- Half of the gear case inside a toy robot's foot. It carries motor, gears and wheel axle, and forms the ankle. 120,000 a year, two in each toy.
- Datum: x from the joint face, y rearward, z above the floor.
- Motor: 20.1 wide, 15.1 high, y = 10.8 to 35.8, axis at z = 28.8; end bosses 6.1 and 9 mm. Terminals at the rear, 6.5 mm to each side of the axis; their two 0.9 mm leads go out through the top of the case, between y = 27 and 39. Its worm meshes 11.8 mm above the gear shaft.
- Gear shaft: 2 mm at (1.8, 17), ending at x = 10; gear face at x = 6.5.
- Axle: 3 mm at (-12, 17), passing out to a wheel at x = 12.6; gear face at x = 8.
- Leg: 6.95 mm stud at (6, 54), reaching in to x = 4.5.
- Levelling link: 3 mm thick, centred on x = 0, on a 4.3 mm pin of the other half at (20, 54).
- Foot shell holds it between z = 3 and 38.25.
- Loads: 12.5 N at the ankle, 0.14 N m at the axle. Greased; dusty floors.

The wheel axle and the leg's stud turn directly in this piece, so it is moulded in acetal, which needs no bushes. It draws straight along x.

The worm's centre distance matters most. Two 1.4 mm bulkheads therefore hold the motor by its round end bosses, with 0.04 mm of play, and not by its can. Wall and bulkheads belong to one moulding, so the gear shaft's hole keeps its distance from them.

The gear shaft ends in a blind hole, and the axle runs through. Both bosses stop 0.2 mm from their gears. The outer face lies at x = 11.8, which leaves 0.8 mm to the wheel.

The tongue stands up to z = 60 and is 7.5 mm thick on this side. It is hollow to x = 5, so the link can swing inside it. A boss with a 4.4 mm hole takes the end of the link's pin, which is thus held on both sides. Two screw bosses receive 2.3 mm screws from the other half.

The model, in CadQuery:

```python
"""Foot case left."""

from math import copysign, radians, tan
import cadquery as cq

THIN = 1.5
DRAFT = 0.6
PAST, REACH = 1.5, 75  # how far a room runs past the parting, and a boss before it is trimmed to the wall
BOSS, PILOT, SEAT, SPIGOT = 4.6, 1.7, 2.6, 1.2  # for 2.3 mm tapping screws
ANKLE = (6, 54)
FINE = 0.6
WORM_TEETH = 28
PINION = 10
SPUR = 36
AXLE_BOSS = 8
WORM_PITCH_D = 6.8
WORM_CENTRES, FINE_CENTRES = (WORM_PITCH_D + WORM_TEETH * FINE) / 2, (PINION + SPUR) * FINE / 2
MOTOR_FLATS = 15.1
MOTOR_LONG = 25
MOTOR_NOSE, MOTOR_TAIL, MOTOR_TAGS = 6.1, 9, 6.5  # its bearing bosses; its terminals from the axis
MOTOR_BACK = 9
SHAFT = 2
AXLE = 3
RUN = 0.1
EASY = 0.15
RIM = 3
WHEEL_D = 34
WHEEL_AT = (-12, WHEEL_D / 2)
FOOT_WORM_WHEEL = (WHEEL_AT[0] + FINE_CENTRES, WHEEL_AT[1])
CASE_OUTLINE = [(-25.8, RIM, 5), (42.5, RIM, 3), (42.5, 38.2, 3), (-13, 38.2, 3), (-25.8, 27, 4)]
CASE_LEVELS, CASE_SCREWS = [(0, 0), (10.4, 0.2), (11.8, 1.4)], [(-9, 31.3), (28, 10)]
TONGUE, TONGUE_HALF, ANKLE_STUD, LINK_PIN, LINK_OFF = [(25, 36), (25, 60, 6), (-1, 60, 6), (-1, 36)], 7.5, 7, 4.4, 14
LINK_FOOT = (ANKLE[0] + LINK_OFF, ANKLE[1])


def box(u0, u1, v0, v1):
    return [(u0, v0), (u1, v0), (u1, v1), (u0, v1)]


def shifted(points, by):
    """The corners of a counterclockwise outline whose edges all move inward."""
    points = [cq.Vector(p[0], p[1]) for p in points]
    ways = [(b - a).normalized() for a, b in zip(points, points[1:] + points[:1])]
    lefts = [cq.Vector(-w.y, w.x) for w in ways]
    return [
        p + (lefts[k - 1] + lefts[k]) * (by / (1 + lefts[k - 1].dot(lefts[k])))
        for k, p in enumerate(points)
    ]


def ring(outline, inset, h):
    """The wire of an outline, set in all round, with its corners rounded."""
    n = len(outline)
    corners = [cq.Vector(h, p.x, p.y) for p in shifted(outline, inset)]
    ways = [(corners[(k + 1) % n] - corners[k]).normalized() for k in range(n)]
    legs = [
        (p[2] - inset) * tan(ways[k - 1].getAngle(ways[k]) / 2) if len(p) > 2 else 0.0
        for k, p in enumerate(outline)
    ]
    edges = []
    for k, corner in enumerate(corners):
        after = (k + 1) % n
        start = corner + ways[k] * legs[k]
        if legs[k]:
            edges.append(cq.Edge.makeTangentArc(corner - ways[k - 1] * legs[k], ways[k - 1], start))
        edges.append(cq.Edge.makeLine(start, corners[after] - ways[k] * legs[after]))
    return cq.Wire.assembleEdges(edges)


def lofted(wires):
    """A solid ruled through wires. Its flat facets are true planes."""
    faces = []
    for face in cq.Solid.makeLoft(wires, True).Faces():
        if face.geomType() == "BSPLINE":
            a, b, c, d = sorted((v.Center() for v in face.Vertices()), key=lambda p: p.x)
            if (b - a).dot(d - c) > 0:
                c, d = d, c
            face = cq.Face.makeFromWires(cq.Wire.makePolygon([a, b, c, d], close=True))
        faces.append(face)
    return cq.Workplane(obj=cq.Solid.makeSolid(cq.Shell.makeShell(faces)))


def pad(outline, root, tip):
    """A rib, pad or pocket: its outline is that of its tip, and it grows toward its root."""
    return lofted([ring(outline, -abs(tip - root) * tan(radians(DRAFT)), root), ring(outline, 0, tip)])


def post(place, d, root, tip, draft=DRAFT):
    """A boss, peg or cored hole: d across at its tip, growing toward its root."""
    length = abs(tip - root)
    return cq.Workplane(
        obj=cq.Solid.makeCone(
            d / 2 + length * tan(radians(draft)),
            d / 2,
            length,
            cq.Vector(root, *place),
            cq.Vector(copysign(1, tip - root), 0, 0),
        )
    )


def case_skin(inset=0.0):
    """The case's outer body. With an inset: the room inside it, which runs past the parting."""
    levels = CASE_LEVELS
    if inset:
        top = CASE_LEVELS[-1][0]
        section = shifted([(-e, h) for h, e in CASE_LEVELS] + [(-20, top), (-20, 0)], inset)
        (h0, e0), (h1, e1), last = [(p.y, -p.x) for p in section[:3]]
        levels = [(-PAST, e0 + (e1 - e0) * (-PAST - h0) / (h1 - h0)), (h1, e1), last]
    return lofted([ring(CASE_OUTLINE, e, h) for h, e in levels])


y, z = FOOT_WORM_WHEEL
front, rear, axis = y + MOTOR_BACK, y + MOTOR_BACK + MOTOR_LONG, z + WORM_CENTRES

case = (
    case_skin()
    .union(pad(TONGUE, 0, TONGUE_HALF))
    .cut(case_skin(THIN))
    .cut(pad([(23.4, 30), (23.4, 43), (28, 43.5), (28, 65), (-3, 65), (-3, 43.5), (0.6, 43), (0.6, 30)], -1, 5))
)
within = case_skin(THIN / 2)

# two bulkheads and a bed for the motor
for rib in (
    pad(box(front - 1.55, front - 0.15, axis - 5.6, 38), 12, 0),
    pad(box(rear + 0.15, rear + 1.55, axis - 8, 38), 12, 0),
    pad(box(front + 3, front + 22, axis - 9, axis - MOTOR_FLATS / 2 - 0.15), 12, 1.5),
):
    case = case.union(rib.intersect(within))

# its bosses set the worm's centre distance
nose = cq.Workplane("XZ", origin=(0, front, axis)).circle((MOTOR_NOSE + 0.04) / 2).extrude(2)
tail = cq.Workplane("XZ", origin=(0, rear + 2, axis)).circle((MOTOR_TAIL + 0.04) / 2).extrude(2)
case = case.cut(nose).cut(tail).cut(pad(box(rear, rear + 2, axis - 1.3, axis + 1.3), -1, MOTOR_TAGS + 1))

# bosses that end at face, with a hole for a steel shaft as far as floor
for place, d, face, floor in (
    (FOOT_WORM_WHEEL, SHAFT, 6.7, 10.3),
    (WHEEL_AT, AXLE + EASY - RUN, 0.2 + AXLE_BOSS, 13),
):
    case = case.union(post(place, d + 3, 30, face).intersect(within))
    case = case.cut(post(place, d + RUN / 2, face - 1, floor, 0.5))

case = (
    case.cut(post(ANKLE, ANKLE_STUD + 0.15, 9, 4))
    .cut(pad(box(26, 40.6, 35, 40), -1, 2.4))
    .union(post(LINK_FOOT, 6.6, 6, 1.7))
    .cut(post(LINK_FOOT, LINK_PIN, 1, 9))
)

# screw bosses, each with a spigot for the well of the other half
for place in CASE_SCREWS:
    case = case.union(post(place, BOSS, REACH, -SPIGOT).intersect(within))
    case = case.cut(post(place, PILOT, -2, 8 - SEAT + 0.8))

result = case
```
